Two beams cross the top of a 20 t workshop press, one in front of the uprights and one behind; this is either of them. From the middle of the press and the uprights' top ends, each upright offers two 17 mm holes for M16 bolts, 347.5 mm out and 30 and 90 mm down. The beams are welded 112.4 mm apart over uprights 110 mm deep, which leaves 1.2 mm on each side. A thrust plate 230 mm long, centred, has its upper face 120 mm below the uprights' tops and reaches 39 mm outwards from the beam's inner face. It pushes this beam up with 98 kN, and the beam should not yield at 1.5 times that. A return spring's bracket, 285 mm from the middle at one end, pulls down with up to 750 N. Volume is 6,000 a year.

Each end carries 49 kN, so the bending moment beside the thrust plate is 49 kN x 232.5 mm = 11.4 kN·m. A 120 x 55 channel with 8 mm walls has a section modulus of 58,600 mm³: 195 MPa at the rating and 292 at 1.5 times, under the 355 of S355.

The channel's flat back faces the uprights, so the bolts pass through only 8 mm of beam. The lower flange gives the thrust plate a seat to weld to. At 120 mm high, the beam ends level with the uprights. Two 17 mm holes at each end share the load at 24.5 kN a bolt; the 750 mm length leaves 27.5 mm beyond them.

The thrust plate pushes outside the web, which twists the beam. In a plain channel I estimate about 300 MPa near the plate's corners at the rating, so local yielding at 1.5 times would be likely: 450 MPa against 355. The beam is therefore closed into a box by an S355 plate 600 x 103 x 8 mm, centred on its length, let in flush between the flanges' tips and welded along both edges. Bending is then about 242 MPa at 1.5 times, and twist adds only about 25 MPa of shear: together √(242² + 3 x 25²) = 246 MPa, under the 355. The closing plate stops 47.5 mm short of the bolts' centres, which leaves room for a socket; bending in the open channel there is down to 60 MPa at 1.5 times. The bolts could still draw the closed beam in, but that would take about 69 kN at each end and bend it sideways to some 380 MPa beside the thrust plate, past its yield, so the 1.2 mm gap at each upright is to be filled. I ask the frame's designer for a steel shim there, 55 x 120 x 1.2 mm with two 17 mm holes to match the beam's, slipped in from above before the bolts. Where an upright is off size, the shim's thickness follows the gap.

It is sawn from stock UPN 120, whose tapered flanges are drawn here as even 8 mm walls, and drilled in a jig. The stock's root radii leave 82 mm of flat web, which ends 11 mm past each bolt's centre, so the bolts' 30 mm washers would ride up on them. Each hole is therefore spot-faced 32 mm across inside the channel, 0.2 mm into the web, so that the washer lies flat.

CAD program (CadQuery, mm):

```python
"""Head channel, modelled along z from one end: z = 375 is the middle of the press, and x = 0 lies 60 mm below the uprights' tops."""

import cadquery as cq

WIDTH = 750
POST_W = 55
BEAM_H, BEAM_W = 120, 55  # web and flange
HEAD_T = 8
HOLE_X = (WIDTH - POST_W) / 2  # the bolts lie in the middle of the uprights' flanges, which are POST_W wide
HEAD_BOLT_DZ = (-30, 30)
CLEAR = {6: 6.6, 8: 9, 10: 11, 12: 13.5, 16: 17}  # clearance holes by thread
SPOT_D, SPOT_DEPTH = 32, 0.2  # seats the bolts' washers clear of the stock's root radii, which aren't drawn
CLOSING_L, CLOSING_T = 600, 8  # plate that closes the channel into a box against twist


def channel(web, flange, wall, length):
    """Along z from 0; the back lies on y = 0 and the flanges point to +y."""
    inside = (
        cq.Workplane("XY", origin=(0, wall, 0))
        .box(web - 2 * wall, flange, length, centered=(True, False, False))
    )
    return (
        cq.Workplane("XY")
        .box(web, flange, length, centered=(True, False, False))
        .cut(inside)
    )


HEAD_HOLES = [(dz, WIDTH / 2 + x) for x in (-HOLE_X, HOLE_X) for dz in HEAD_BOLT_DZ]
length = WIDTH
wall = HEAD_T
holes = HEAD_HOLES
d = CLEAR[16]

# Drawn with its welds, which fill the gaps beside the 103 mm wide plate
closing_plate = (
    cq.Workplane("XY", origin=(0, BEAM_W - CLOSING_T, (length - CLOSING_L) / 2))
    .box(BEAM_H - 2 * wall, CLOSING_T, CLOSING_L, centered=(True, False, False))
)

result = (
    channel(BEAM_H, BEAM_W, wall, length)
    .union(closing_plate)
    .copyWorkplane(cq.Workplane("XZ"))
    .pushPoints(holes)
    .hole(d, wall)
    .copyWorkplane(cq.Workplane("XZ", origin=(0, wall - SPOT_DEPTH, 0)))
    .pushPoints(holes)
    .hole(SPOT_D, BEAM_W)  # spot-faces, cut from the open side
)
```
